- Closes the underside of a small waterproof actuator for model cars and carries its circuit board. 50,000 a year.
- Datum: centre of the sealing face, z up into the case. The metal case is 40.4 x 20 mm outside, with a 1.2 mm wall at the joint. From z 1.9 to 4 the side walls are at least 17.4 mm apart, but ribs round the two screws at the -x end fill the corners there as far as x -14.6.
- Four 2 mm screws with 3.8 mm heads pass at (±17.7, ±7.5). Each has a sealing ring of 2 mm bore and 0.5 mm cord.
- The joint is sealed by a soft ring, 33.5 mm bore, 0.6 mm cord, which must stay in place while the case is closed by hand.
- The board is 15 mm wide and 0.8 thick, underside at z 1.0, with 1.6 mm holes at (-14.6, -4.1) and (17, 0). Solder joints hang below it.
- A motor hangs down to z 4, and its two terminals, at (9.8, ±6.5) and 1.5 mm wide across the case, to z 2.6. A rubber lead seal 7.6 mm wide stands on the face at the -x end.
- At most 3 mm below the face, without screw heads.

The screws are 35.4 mm apart along the case, so the seal tries to bow the long sides between them. I stiffen those with two rails, 1 mm thick and 4.9 mm tall from the floor. Each has about 1 x 4.9³ / 12 = 9.8 mm⁴, against 2.9 for a 20 mm wide floor of 1.2 mm. They stop at z 3.7, 0.3 below the motor's can, pass its terminals 0.35 to the side, and clear the case walls by at least 0.1.

The part is moulded in PA6-GF30, since grooves, pegs and rails then come free. The groove is 0.8 wide and 0.43 deep. Its inner wall is 109 mm round, which stretches the ring 3.5 percent and holds it there.

End lips 1 mm high place the base lengthwise, with a gap for the lead seal, and the rails place it across. Two pegs locate the board, and ledges on the rails carry its edges. The hollowed floor leaves 2.2 mm for solder. Each screw ring lies in a seat 0.4 deep, squeezed by a fifth.

The part in build123d (millimetres):

```python
"""Base. Origin on the face that meets the middle case."""

from build123d import *

CASE_L = 40.4
CASE_W = 20
CASE_BEVEL = 0.5
CASE_WALL, RIM_WALL = 1.3, 1.2  # as extruded, and where it is milled for the base
DRAFT = 0.6
ROOT_R = 0.25  # round the floor of the hollow
SCREW_X, SCREW_Y = 17.7, 7.5
SCREW_CLEAR = 2.2
SEAL_LAND = 0.4
SEAL_W = 0.8
SEAL_DEPTH = 0.43
NEST = SEAL_LAND + SEAL_W  # from the case's faces to the groove's inner wall
BASE_H, COLLAR_D, COLLAR_H = 2.4, 4.2, 0.2
BASE_FLOOR, LIP_T, LIP_H, LIP_PLAY = 1.2, 0.9, 1, 0.1
RAIL_L, RAIL_T, RAIL_H = 28.8, 1, 3.7  # keep the long sides flat on the seal
LEDGE_X, LEDGE_L, LEDGE_W = 12, 2, 0.6
RING_SEAT_D = 3.3
RING_SEAT_H = 0.4
PEGS, PEG_D, POST_D = [(-14.6, -4.1), (17, 0)], 1.5, 2.4
BOARD_T = 0.8
CORNERS = [(sx * SCREW_X, sy * SCREW_Y) for sx in (-1, 1) for sy in (-1, 1)]
UP = (Align.CENTER, Align.CENTER, Align.MIN)
DOWN = (Align.CENTER, Align.CENTER, Align.MAX)


def level(z):
    return Plane.XY.offset(z)


def case_outline(z, bevel=CASE_BEVEL):
    with BuildSketch() as outline:
        Rectangle(CASE_L, CASE_W)
        chamfer(outline.vertices(), bevel)
    return level(z) * outline.sketch


def inset_outline(z, inset):
    """The case's plan set in from its faces, with corners round about the screws."""
    with BuildSketch() as outline:
        RectangleRounded(CASE_L - 2 * inset, CASE_W - 2 * inset, CASE_W / 2 - SCREW_Y - inset)
    return level(z) * outline.sketch


def room_outline(z, inset, boss_r):
    """The same, less a boss round each screw."""
    with BuildSketch() as outline:
        Rectangle(CASE_L - 2 * inset, CASE_W - 2 * inset)
        with GridLocations(2 * (SCREW_X + boss_r), 2 * (SCREW_Y + boss_r), 2, 2):
            RectangleRounded(4 * boss_r, 4 * boss_r, boss_r, mode=Mode.SUBTRACT)
    return level(z) * outline.sketch


def seal_groove():
    with BuildSketch() as outline:
        add(inset_outline(0, SEAL_LAND))
        add(inset_outline(0, NEST), mode=Mode.SUBTRACT)
    return outline.sketch


lip_in, rail_y = RIM_WALL + LIP_PLAY, CASE_W / 2 - CASE_WALL - LIP_PLAY - RAIL_T / 2
with BuildPart() as base:
    extrude(case_outline(0), BASE_H, dir=(0, 0, -1), taper=1)
    chamfer(base.faces().sort_by(Axis.Z)[0].edges(), 0.2)
    with Locations(level(-BASE_H)), Locations(*CORNERS):
        Cylinder(COLLAR_D / 2, COLLAR_H, align=DOWN)
    extrude(room_outline(0, lip_in + LIP_T, COLLAR_D / 2), BASE_H - BASE_FLOOR, dir=(0, 0, -1), mode=Mode.SUBTRACT)
    fillet(base.edges().filter_by_position(Axis.Z, BASE_FLOOR - BASE_H - 0.01, BASE_FLOOR - BASE_H + 0.01), ROOT_R)
    extrude(seal_groove(), SEAL_DEPTH, dir=(0, 0, -1), mode=Mode.SUBTRACT)
    with BuildSketch():  # end lips that enter the middle case
        with Locations((CASE_L / 2 - lip_in - LIP_T / 2, 0)):
            Rectangle(LIP_T, 2 * SCREW_Y - COLLAR_D - 1)
        with Locations(*[(-CASE_L / 2 + lip_in + LIP_T / 2, side * 5.2) for side in (-1, 1)]):
            Rectangle(LIP_T, 1.6)
    extrude(amount=LIP_H)
    chamfer(base.edges().group_by(Axis.Z)[-1], 0.2)
    with Locations(level(BASE_FLOOR - BASE_H)), Locations(*PEGS):
        Cylinder(POST_D / 2, BASE_H - BASE_FLOOR + LIP_H, align=UP)
        Cylinder(PEG_D / 2, BASE_H - BASE_FLOOR + LIP_H + BOARD_T, align=UP)
    chamfer(base.edges().group_by(Axis.Z)[-1], 0.3)
    with BuildSketch(level(BASE_FLOOR - BASE_H)):  # rails that rise beside the board
        with GridLocations(0, 2 * rail_y, 1, 2):
            Rectangle(RAIL_L, RAIL_T)
    extrude(amount=BASE_H - BASE_FLOOR + RAIL_H, taper=DRAFT)
    chamfer(base.edges().group_by(Axis.Z)[-1], 0.3)
    with Locations(level(BASE_FLOOR - BASE_H)), GridLocations(2 * LEDGE_X, 2 * rail_y - RAIL_T / 2 - LEDGE_W, 2, 2):  # ledges under the board
        Box(LEDGE_L, LEDGE_W + RAIL_T / 2, BASE_H - BASE_FLOOR + LIP_H, align=UP)
    with Locations(level(-BASE_H - COLLAR_H)), Locations(*CORNERS):
        Cylinder(SCREW_CLEAR / 2, BASE_H + COLLAR_H, align=UP, mode=Mode.SUBTRACT)
        Cylinder(RING_SEAT_D / 2, RING_SEAT_H, align=UP, mode=Mode.SUBTRACT)

result = base.part
```
